The face of a small robot, with two lit eyes. It closes a head that turns 90° each way. Datum: the deck below, at the head's middle, on the seam with the rear half; x sideways, y up, z forward.

- Seam outline: crown y 56.5, temples (±22.2, 54.4), jaw (±18, 9), cheeks (±13.5, 4.4), chin y 1.7. Above y 7 the rear half has a lip 1.2 high and 0.7 thick, 0.8 inside the outline.
- Screws from behind: 2 mm tapping, at (±14, 47.5) and (±13.6, 20); the rear half's posts end at z 11, and 8 mm of screw stands out.
- Neck servo: x ±10, y 8 to 46.5, front end at z 16.
- Eye board: 32 x 16, front at z 20, holes at (±6.5, 31); 3 mm LEDs at (±13.2, 35), tips at z 25.2.
- Deck screws: heads 1.6 high, 21.6 and 29.7 from the turning axis at z -14.
- Falls of a 2 kg robot; 2,000 a year.

The LEDs fix the face's depth. It bows at a 42 mm radius and stands 27.5 mm out at the middle. At the eyes its surface lies at z 25.4, so the tips sit 0.2 mm behind it in 3.2 mm holes, visible but guarded.

It is an ABS injection moulding with 1.5 mm walls, since bosses, ribs and a stepped edge come in one shot. Four bosses meet the posts at z 11, with blind holes longer than the 8 mm of screw. Two shorter ones carry the eye board.

Ribs at the lower bosses and under the crown reach 5 mm over the servo's end with 0.1 mm of play round it and 0.2 mm before it, so a blow on the face passes into the servo and not only into the screws. Roots have a radius of 0.5 mm.

A rebate takes the rear half's lip and keeps the seam level. The chin rises 4.7 mm toward the front, which leaves about 1 mm over the deck's screw heads as the head turns.

CAD program (CadQuery, mm):

```python
"""Head front."""

from math import radians, sqrt, tan
import cadquery as cq

PILOT = 1.6
CASE_W, CASE_TAIL, CASE_H = 20, 30, 38.5
SPAN = 51.5  # the servo's nominal height over a disc at each end; it cancels out in NECK_LOW
HORN_T = 4
HORN_GAP = 2
BOSS_H = 2
CASE_FRONT = SPAN / 2 - HORN_T - HORN_GAP - BOSS_H
NECK_Y = 8
WALL, DRAFT = 2, 2
CORNER_R = WALL / 2
ROOT_R = 0.5
HEAD_WALL, HEAD_SEAM_Y, HEAD_HALF, HEAD_EDGE = 1.5, -6, 27.5, 3
HEAD_CROWN, HEAD_TEMPLE, HEAD_JAW, HEAD_CHEEK, HEAD_CHIN = 56.5, (22.2, 54.4), (18, 9), (13.5, 4.4), 1.7
FACE_R, CHIN_RISE = 42, 4.7
HEAD_SCREW_UP, HEAD_SCREW_LOW = (14, 47.5), (13.6, 20)
HEAD_SCREWS = [(s * x, y) for x, y in (HEAD_SCREW_UP, HEAD_SCREW_LOW) for s in (-1, 1)]
HEAD_BOSS = 4
HEAD_BOSS_Z = 11
LIP_H, LIP_T, LIP_PLAY, LIP_LOW = 1.2, 0.7, 0.05, 7  # stepped seam, from the jaw over the crown
RIB, PIN_DRAFT = 1, 0.6
CRADLE_PLAY, CRADLE_FLARE = 0.1, 3  # round the neck servo, and the slope that leads it in
EYE_X, EYE_UP = 13.2, 35
EYE_D = 3.2  # the LEDs look through holes in the face
EYE_BOARD_Z = 18.4
EYE_LED_UP = 4
EYE_SCREW_X = 6.5
EYE_SCREWS = [(s * EYE_SCREW_X, EYE_UP - EYE_LED_UP) for s in (1, -1)]
PCB = 1.6


def outward(upper, lower):
    """The outward normal of a straight stretch on the right of the head"""
    along = (lower - upper).normalized()
    return cq.Vector(-along.y, along.x)


def corner_centre(corner, radius, n1, n2):
    """The centre of the arc that rounds a corner between two straight stretches"""
    return corner - (n1 + n2) * (radius / (1 + n1.dot(n2)))


def corner_arc(centre, radius, n1, n2):
    """Start, middle and end of the arc between two normals"""
    return [(p.x, p.y) for p in (centre + n * radius for n in (n1, (n1 + n2).normalized(), n2))]


def head_outline(z, rise, inset):
    """The head's outline at z: drawn in by the draft, its underside lifted by the rise."""
    draft = abs(z) * tan(radians(DRAFT))
    temple, crown = cq.Vector(HEAD_TEMPLE[0] - draft, HEAD_TEMPLE[1] - draft), HEAD_CROWN - draft
    jaw = cq.Vector(
        HEAD_JAW[0] - draft + rise * (HEAD_TEMPLE[0] - HEAD_JAW[0]) / (HEAD_TEMPLE[1] - HEAD_JAW[1]),
        HEAD_JAW[1] + rise,
    )
    cheek, chin = cq.Vector(HEAD_CHEEK[0], HEAD_CHEEK[1] + rise), cq.Vector(0, HEAD_CHIN + rise)
    side, slant, under = outward(temple, jaw), outward(jaw, cheek), outward(cheek, chin)
    under_left = cq.Vector(-under.x, under.y)

    # the temple's rounding touches the side and the arc over the crown
    sag = crown - temple.y
    crown_r = (temple.x**2 + sag**2) / (2 * sag)
    hub = cq.Vector(0, crown - crown_r)
    foot, along = temple - side * HEAD_EDGE, (jaw - temple).normalized()
    reach = (foot - hub).dot(along)
    drop = -reach - sqrt(reach**2 - (foot - hub).Length ** 2 + (crown_r - HEAD_EDGE) ** 2)
    temple_centre = foot + along * drop

    right = [
        corner_arc(temple_centre, HEAD_EDGE - inset, (temple_centre - hub).normalized(), side),
        corner_arc(corner_centre(jaw, HEAD_EDGE, side, slant), HEAD_EDGE - inset, side, slant),
        corner_arc(corner_centre(cheek, 8, slant, under), 8 - inset, slant, under),
    ]
    bottom = corner_arc(corner_centre(chin, 8, under, under_left), 8 - inset, under, under_left)
    left = [[(-x, y) for x, y in arc[::-1]] for arc in right[::-1]]

    first = right[0]
    outline = cq.Workplane("XY", origin=(0, 0, z)).moveTo(*first[0]).threePointArc(first[1], first[2])
    for start, middle, end in [*right[1:], bottom, *left]:
        outline = outline.lineTo(*start).threePointArc(middle, end)
    return outline.threePointArc((0, crown - inset), first[0]).close().val()


def head_body(inset):
    """The face, bowed from cheek to cheek"""
    body = cq.Solid.makeLoft([head_outline(0, 0, inset), head_outline(HEAD_HALF + 0.5, CHIN_RISE, inset)], True)
    bow = (
        cq.Workplane("XZ", origin=(0, 1.5 * HEAD_CROWN, HEAD_HALF - FACE_R))
        .circle(FACE_R - inset)
        .extrude(2 * HEAD_CROWN)
    )
    return cq.Workplane(obj=body).intersect(bow).faces(">Z").edges().fillet(2.2 - inset)


NECK_LOW = SPAN / 2 - CASE_FRONT  # the neck servo's case, in the head
NECK_Z = HEAD_SEAM_Y - NECK_Y
NECK_TOP = NECK_LOW + CASE_H


def boss_outlines(spots):
    return [cq.Wire.makeCircle(HEAD_BOSS / 2, cq.Vector(x, y, 0), cq.Vector(0, 0, 1)) for x, y in spots]


def upright(width, low, high):
    """A rectangle on the head's middle line, from low to high"""
    x = width / 2
    points = [cq.Vector(*p, 0) for p in ((-x, low), (x, low), (x, high), (-x, high))]
    return cq.Wire.makePolygon(points, close=True)


def flared(wires, z, height, slope):
    """Prisms on flat outlines, from z, that widen with sharp corners"""
    grow = abs(height) * tan(radians(slope))
    prisms = [
        cq.Solid.makeLoft([
            wire.translate(cq.Vector(0, 0, z)),
            wire.offset2D(grow, "intersection")[0].translate(cq.Vector(0, 0, z + height)),
        ])
        for wire in wires
    ]
    return cq.Workplane(obj=cq.Compound.makeCompound(prisms))


def on_root(body, tool):
    """A test for the edges where the tool's faces meet those of the body"""
    skins = [cq.Compound.makeCompound(part.faces().vals()) for part in (body, tool)]

    def test(edge):
        middle = cq.Vertex.makeVertex(*edge.positionAt(0.5).toTuple())
        return all(middle.distance(skin) < 0.005 for skin in skins)

    return test


def seam_step(play):
    """All that lies inside the outer face of the lip, which is led in by its slope; with play, the rebate that takes it"""
    high, inset = LIP_H + 4 * play, HEAD_WALL - LIP_T - play
    step = cq.Solid.makeLoft(
        [head_outline(0, 0, inset), head_outline(high, CHIN_RISE * high / HEAD_HALF, inset + 0.05)], True
    )
    above = cq.Workplane("XY", origin=(0, LIP_LOW - 4 * play, 0)).box(
        3 * HEAD_TEMPLE[0], 2 * HEAD_CROWN, 10, centered=(True, False, True)
    )
    return cq.Workplane(obj=step).intersect(above)


def head_cradle():
    """The ribs that cradle the neck servo, blended into the screw bosses"""
    end = NECK_Z + CASE_TAIL + 2 * CRADLE_PLAY
    low, start = NECK_LOW - CRADLE_PLAY, HEAD_BOSS_Z
    level = HEAD_SCREW_LOW[1]
    ribs = (
        cq.Sketch()
        .push([(-6, level / 2), (6, level / 2)])
        .rect(RIB, level)
        .reset()
        .push([(0, level)])
        .rect(2 * HEAD_TEMPLE[0], RIB)
        .reset()
        .push(HEAD_SCREWS[2:])
        .circle(HEAD_BOSS / 2)
        .reset()
        .clean()
        .vertices(cq.selectors.BoxSelector((-HEAD_JAW[0], level - RIB, -1), (HEAD_JAW[0], level + RIB, 1)))
        .fillet(CORNER_R)
        .reset()
        .faces()
        .val()
        .outerWire()
    )
    top_rib = upright(RIB, NECK_TOP - 1, NECK_TOP + 13)
    case = upright(CASE_W + 2 * CRADLE_PLAY, low, NECK_TOP + CRADLE_PLAY)
    return flared([ribs, top_rib, *boss_outlines(HEAD_SCREWS[:2])], start, HEAD_HALF - start, PIN_DRAFT).cut(
        flared([case], end, start - end - 1, CRADLE_FLARE)
    )


def head_room():
    """The hollow of the face, round its ribs and bosses"""
    body, cradle = head_body(HEAD_WALL), head_cradle()
    root = on_root(body, cradle)
    room = (
        body.cut(cradle)
        .edges()
        .filter(lambda e: e.Center().z > HEAD_BOSS_Z + 0.1 and root(e))
        .fillet(ROOT_R)
    )
    eye_z = EYE_BOARD_Z + PCB
    bosses = flared(boss_outlines(EYE_SCREWS), eye_z, HEAD_HALF - eye_z, PIN_DRAFT)
    room = room.cut(bosses).edges().filter(on_root(room, bosses)).fillet(ROOT_R)
    room = room.union(seam_step(LIP_PLAY))
    for spots, z, deep in ((HEAD_SCREWS, HEAD_BOSS_Z, 12.2), (EYE_SCREWS, eye_z, 5.2)):
        pins = (
            cq.Workplane("XY", origin=(0, 0, z))
            .pushPoints(spots)
            .circle(PILOT / 2 + 0.03)
            .extrude(deep, taper=PIN_DRAFT)
        )
        room = room.union(pins)
    return room


def head_front_holes():
    return (
        cq.Workplane("XY", origin=(0, 0, HEAD_HALF))
        .pushPoints([(s * EYE_X, EYE_UP) for s in (1, -1)])
        .circle(EYE_D / 2)
        .extrude(-5)
    )


result = head_body(0).cut(head_room()).cut(head_front_holes())
```
